The forearm of a painting robot carries the wrist, its drive shafts and the paint tubes. Datum: rear joint face on the wrist axis; x forward, y up, in mm.

- Elbow joint: M8 threads at ±57 across, y −54 and 46; 6 mm pins at ±61, y −34.
- Wrist, entering at x 645: a 118 hub turns in the mouth; behind it a 119.6 collar, 3 long, stops on a step 23.5 deep; then comes a 116 spigot. At x 608 it has six radial M6, two 5 mm pins and two M8 × 1 grease ports. At x 637 a 4 mm gauge pin finds the roll axis's zero.
- Three 16 mm shafts on radius 44. Their clamps reach radius 57.5 at x 509 to 528 and are tightened after the wrist is in.
- A 46 mm conduit arrives at x 11, y 82, sloping 15° down. Its tubes come out to valves on top, then enter the wrist.
- Valve plate: M8 at y 58, ±28 across, four from x 220 at 70 pitch.
- 800 N m at the joint in an emergency stop.
- Burst tubes must drain.
- 300 a year.

A tube 645 mm long with a flange, a hose socket and pads is a natural cored casting. A356 keeps it light.

The section is a full oval, 122 wide and 116 mm high, with 5 mm walls. Taken as a plain ellipse, its modulus is 48 cm³, so 800 N m gives 17 MPa. Toward the wrist it swells to 136 mm wide, because the shaft clamps need the room: below them the cavity reaches 60.5 mm from the axis against their 57.5.

The conduit's socket, 48 mm in bore, is cast along the top. A slot in it lets the tubes out, and a second slot at x 497 takes them back in. That one is 68 × 32 mm and lies over the clamps, so it also admits the key. Both have faced rims for a seal.

Thick strips under the top carry the M8 threads. Two 6 mm holes near the wrist drain the underside, but only while the forearm dips toward the wrist. With the wrist raised, a spill runs back through the joint into the elbow housing, which has no drain, and collects at the foot of the motors' bulkhead. So a 6 mm drain is asked of that housing's designer, through the middle of its floor at x −100, 11 mm ahead of the bulkhead; until the housing has it, burst tubes drain only while the forearm dips. The joint's opening suits it: in the middle it comes down to 0.2 mm above the forearm's floor, and holds back almost nothing. Only the ends, pads and rims are machined, and the casting is painted.

The model, in CadQuery:

```python
"""Forearm. Here x starts at the elbow's axis: the rear joint face, the brief's datum, lies at x 325."""

import math
import cadquery as cq


def sin(degrees):
    return math.sin(math.radians(degrees))


def cos(degrees):
    return math.cos(math.radians(degrees))


def tan(degrees):
    return math.tan(math.radians(degrees))


FOREARM = 1010
WRIST_ROLL = 10
LEAD = 0.5  # lead-in chamfer
DRAFT = 2
CLEARANCE = {6: 6.6, 8: 9}
DRILL_POINT = 140
ZERO_PIN = 4


def oval_section(x, low, high, half, power):
    """A forearm section across x: from low to high in y, half wide in z, and the fuller the higher its power. Both halves lean in from the parting."""
    middle, radius, edges = (low + high) / 2, (high - low) / 2, []
    for side in (1, -1):
        lean = tan(DRAFT) * half * min(1, 2 * (power - 1.98))
        turns = [k * math.pi / 400 for k in range(401)]
        rise = [abs(math.sin(t)) ** (2 / power) if 0 < k < 400 else 0 for k, t in enumerate(turns)]
        fine = [
            cq.Vector(x, middle + (radius - lean * r) * math.copysign(abs(math.cos(t)) ** (2 / power), math.cos(t)), side * half * r)
            for t, r in zip(turns, rise)
        ]
        run = [0]
        for a, b in zip(fine, fine[1:]):
            run.append(run[-1] + (b - a).Length)
        points = [fine[0]]
        for k in range(1, 12):
            s = run[-1] * k / 12
            i = sum(length <= s for length in run) - 1
            points.append(fine[i] + (fine[i + 1] - fine[i]) * ((s - run[i]) / (run[i + 1] - run[i])))
        points.append(fine[-1])
        ways = [cq.Vector(0, -lean, way * side * half).normalized() * (run[-1] / 12) for way in (1, -1)]
        edges.append(cq.Edge.makeSpline(points, tangents=ways, parameters=list(range(13)), scale=False))
    return cq.Wire.assembleEdges(edges)


def evenly(rows, count):
    """Rows at even steps of their first number, on curves that pass through the given rows and never overshoot them."""
    rates = [[(v - u) / (b[0] - a[0]) for u, v in zip(a, b)] for a, b in zip(rows, rows[1:])]
    slopes = [rates[0], *([2 * p * q / (p + q) if p * q > 0 else 0 for p, q in zip(a, b)] for a, b in zip(rates, rates[1:])), rates[-1]]
    out = []
    for i in range(count):
        x = rows[0][0] + (rows[-1][0] - rows[0][0]) * i / (count - 1)
        k = min(sum(row[0] <= x for row in rows), len(rows) - 1) - 1
        step = rows[k + 1][0] - rows[k][0]
        t = (x - rows[k][0]) / step
        out.append([
            (1 + 2 * t) * (1 - t) ** 2 * a + t * (1 - t) ** 2 * step * p + t * t * (3 - 2 * t) * b + t * t * (t - 1) * step * q
            for a, b, p, q in zip(rows[k], rows[k + 1], slopes[k], slopes[k + 1])
        ])
    return out


def loft(rows, count):
    return cq.Workplane(obj=cq.Solid.makeLoft([oval_section(*row) for row in evenly(rows, count)]))


WRIST_PLUG = 8
JOINT, JOINT_FLANGE = 325, 14  # where the forearm is bolted on
JOINT_OPENING = [(0, -62), (62, -8), (52, 45), (-52, 45), (-62, -8)]
JOINT_FRAME = cq.Plane((JOINT, 0, 0), (0, 0, -1), (1, 0, 0))  # z along the forearm, y to its top
JOINT_PIN = (6, 16)
CROSS_PIN = 5
MOUTH, MOUTH_BORE, MOUTH_DEPTH = 970, 116, 44
MOUTH_STEP = (120, 23.5)
FOREARM_ROWS = [(JOINT + 4, -61, 55, 61, 2.8), (550, -61, 54, 61, 2.9), (700, -62, 52, 61, 2.8), (820, -65, 50, 66, 2.9), (885, -67, 52, 68, 2.7), (935, -65, 65, 65, 2), (MOUTH + 4, -64, 64, 64, 2)]
FOREARM_ROOM = [(JOINT + 8, -56, 50, 56, 2.8), (550, -56, 49, 56, 2.9), (700, -57, 47, 56, 2.8), (820, -60.5, 45, 61.5, 2.9), (885, -62, 47, 63, 2.7), (MOUTH - MOUTH_DEPTH - 1, -59.5, 57.5, 60, 2)]
SPOUT_AXIS = cq.Location((336, 82, 0), (0, 0, -15))  # the conduit's socket; x into it
SPOUT_FRAME = SPOUT_AXIS * cq.Location((0, 0, 0), (0, -90, 0))  # z out of it
SPOUT = 60
SPOUT_BORE = 48
SPOUT_LENGTH = 198
SPOUT_MOUTH = (51, 24)  # cast, for the conduit's rubber sleeve, which is 2 larger: diameter and depth
PAD_TOP, PAD_THICKNESS, PAD_FIRST, PAD_PITCH, PAD_ROWS = 58, 12, 545, 70, 28  # equipment pad: ten M8, tapped through
PAD_MIDDLE = PAD_FIRST + 2 * PAD_PITCH
PAD_STRIPS = [(PAD_MIDDLE, -PAD_ROWS), (PAD_MIDDLE, PAD_ROWS)]
TOP_AXIS = cq.Location((0, PAD_TOP, 0), (-90, 0, 0))
TOP_FRAME = cq.Plane(TOP_AXIS)
SLOT_FRAMES = [
    cq.Plane(SPOUT_AXIS * cq.Location((143, SPOUT / 2 + 1, 0), (-90, 0, 0))),
    cq.Plane(TOP_AXIS * cq.Location((822, 0, 0))),
]
SLOT_RIM = cq.Sketch().rect(86, 46).vertices().fillet(6)
SLOT_DEPTH = 16
DRAIN, DRAINS_AT = 6, (88, 125)  # in the underside below the wrist base, for what a burst tube spills
MOUTH_SCREW_AT, MOUTH_SCREW_ANGLES, MOUTH_SCREW_RADIUS, MOUTH_SCREW = 77, range(0, 360, 60), 66.5, 6
MOUTH_SINK = 18  # so wide a countersink takes the whole head under the round wall
MOUTH_PIN_ANGLES, MOUTH_PLUG_ANGLES, MOUTH_WALL = (30, 255), (150, 270), MOUTH_SCREW_RADIUS - MOUTH_BORE / 2 + 1
ROLL_ZERO_AT, WRIST_ZERO_ANGLE = 48, 180
FOREARM_SEAM = (64.5, 87, 140)  # across the underside, behind the mouth: radius, distance from the knee, arc


def forearm_outer():
    arm = loft(FOREARM_ROWS, 30)
    arm = arm.cut(cq.Workplane("YZ", origin=(MOUTH, 0, 0)).rect(200, 200).extrude(10))
    arm = arm.union(cq.Workplane(JOINT_FRAME).center(0, -4).rect(138, 124).extrude(JOINT_FLANGE).edges("|X").fillet(12))
    spout = cq.Workplane("XY").circle(SPOUT / 2).extrude(SPOUT_LENGTH).faces(">Z").edges().fillet(20).mirror("XY")
    arm = arm.union(cq.Workplane(obj=spout.val().moved(SPOUT_FRAME)))
    arm = arm.union(cq.Workplane(TOP_FRAME).pushPoints(PAD_STRIPS).slot2D(4 * PAD_PITCH + 18, 18).extrude(-PAD_THICKNESS - 4))
    for frame in SLOT_FRAMES:
        arm = arm.union(cq.Workplane(frame).placeSketch(SLOT_RIM).extrude(-SLOT_DEPTH))
    # the V-groove
    radius, distance, arc = FOREARM_SEAM
    x = FOREARM - distance
    seam = (
        cq.Workplane("XY")
        .polyline([(x, -radius), (x - 4, -radius - 5), (x + 4, -radius - 5)])
        .close()
        .revolve(arc, (0, 0, 0), (1, 0, 0))
        .rotate((0, 0, 0), (1, 0, 0), -arc / 2)
    )
    return arm.cut(seam)


def forearm_room():
    opening = (
        cq.Workplane(JOINT_FRAME)
        .workplane(offset=-3)
        .polyline(JOINT_OPENING)
        .close()
        .offset2D(-1)
        .extrude(12)
    )
    opening = opening.edges("|X").edges(">Y").fillet(19)
    opening = opening.edges("|X").edges("<Y").fillet(15)
    opening = opening.edges("|X").edges("<Z or >Z").fillet(17)

    room = loft(FOREARM_ROOM, 24).union(opening)
    room = room.union(cq.Workplane("YZ", origin=(MOUTH + 3, 0, 0)).circle(MOUTH_BORE / 2 - 3).extrude(-MOUTH_DEPTH - 7))
    throat = cq.Workplane(TOP_FRAME).workplane(offset=-20).center(385, 0).slot2D(78, 28).extrude(26)
    room = room.union(throat)
    return room.cut(cq.Workplane(TOP_FRAME).pushPoints(PAD_STRIPS).slot2D(4 * PAD_PITCH + 16, 16).extrude(-PAD_THICKNESS - 4))


def spout_room():
    """The conduit's way in: the sleeve's seat, then the bore with its round end."""
    r, end, edge = SPOUT_BORE / 2, SPOUT_LENGTH - 20, 16
    sleeve_r, sleeve_depth = SPOUT_MOUTH[0] / 2, SPOUT_MOUTH[1]
    room = (
        cq.Workplane("XZ")
        .moveTo(-3, 0)
        .lineTo(-3, sleeve_r)
        .lineTo(sleeve_depth, sleeve_r)
        .lineTo(sleeve_depth, r)
        .lineTo(end - edge, r)
        .threePointArc((end - edge + edge * sin(45), r - edge + edge * cos(45)), (end, r - edge))
        .lineTo(end, 0)
        .close()
        .revolve(360, (0, 0, 0), (1, 0, 0))
    )
    return cq.Workplane(obj=room.val().moved(SPOUT_AXIS))


def outward(distance, angle):
    """A workplane on the round wall, that far behind the knee, looking outward."""
    way = (0, -sin(angle), -cos(angle))
    spot = (FOREARM - distance, MOUTH_SCREW_RADIUS * way[1], MOUTH_SCREW_RADIUS * way[2])
    return cq.Workplane(cq.Plane(spot, (1, 0, 0), way))


arm = forearm_outer().cut(forearm_room()).cut(spout_room())

# hose slots
for frame in SLOT_FRAMES:
    arm = arm.cut(cq.Workplane(frame).workplane(offset=-SLOT_DEPTH - 6).slot2D(68, 32).extrude(SLOT_DEPTH + 14))

# joint: screws and dowels
arm = (
    arm.copyWorkplane(cq.Workplane(JOINT_FRAME))
    .center(0, -4)
    .rarray(114, 100, 2, 2)
    .circle(CLEARANCE[8] / 2)
    .cutBlind(JOINT_FLANGE)
)
dowel_r, dowel_depth = JOINT_PIN[0] / 2, JOINT_PIN[1] / 2 + 1
dowel_tip = dowel_depth + (JOINT_PIN[0] - 0.15) / 2 / tan(DRILL_POINT / 2)
dowel = (
    cq.Workplane("XY", origin=(JOINT, -34, 0))
    .polyline([(0, 0), (0, dowel_r), (dowel_depth, dowel_r), (dowel_tip, 0)])
    .close()
    .revolve(360, (0, 0, 0), (1, 0, 0))
)
for z in (-61, 61):
    arm = arm.cut(dowel.translate((0, 0, z)))

# mouth: step with its lead-in, and bore
step_r, step_end, bore_end = MOUTH_STEP[0] / 2, MOUTH - MOUTH_STEP[1], MOUTH - MOUTH_DEPTH - 3.5
arm = arm.cut(
    cq.Workplane("XY")
    .polyline([
        (bore_end, 0),
        (bore_end, MOUTH_BORE / 2),
        (step_end, MOUTH_BORE / 2),
        (step_end, step_r),
        (MOUTH - LEAD, step_r),
        (MOUTH, step_r + LEAD),
        (MOUTH, 0),
    ])
    .close()
    .revolve(360, (0, 0, 0), (1, 0, 0))
)

# holes through the round wall
for angle in MOUTH_SCREW_ANGLES:
    arm = arm.copyWorkplane(outward(MOUTH_SCREW_AT, angle)).cskHole(CLEARANCE[MOUTH_SCREW], MOUTH_SINK, 90, depth=MOUTH_WALL)
for angle in MOUTH_PIN_ANGLES:
    arm = arm.copyWorkplane(outward(MOUTH_SCREW_AT, angle)).hole(CROSS_PIN, MOUTH_WALL)
for angle in MOUTH_PLUG_ANGLES:
    arm = arm.copyWorkplane(outward(MOUTH_SCREW_AT, angle)).hole(WRIST_PLUG + 1, MOUTH_WALL)
# Each axis has one in both its links, and stands at its zero when the gauge's pins enter the two
arm = arm.copyWorkplane(outward(ROLL_ZERO_AT, WRIST_ZERO_ANGLE + WRIST_ROLL)).hole(ZERO_PIN, MOUTH_WALL)

# threads of the pad and round the hose slots
arm = (
    arm.copyWorkplane(cq.Workplane(TOP_FRAME))
    .center(PAD_MIDDLE, 0)
    .rarray(PAD_PITCH, 2 * PAD_ROWS, 5, 2)
    .hole(8, 22)
)
for frame in SLOT_FRAMES:
    arm = arm.copyWorkplane(cq.Workplane(frame)).rarray(72, 32, 2, 2).hole(4, SLOT_DEPTH + 4)

# drains
arm = (
    arm.copyWorkplane(cq.Workplane("XZ", origin=(FOREARM, -68, 0)))
    .pushPoints([(-distance, 0) for distance in DRAINS_AT])
    .hole(DRAIN, 9.5)
)

result = arm
```
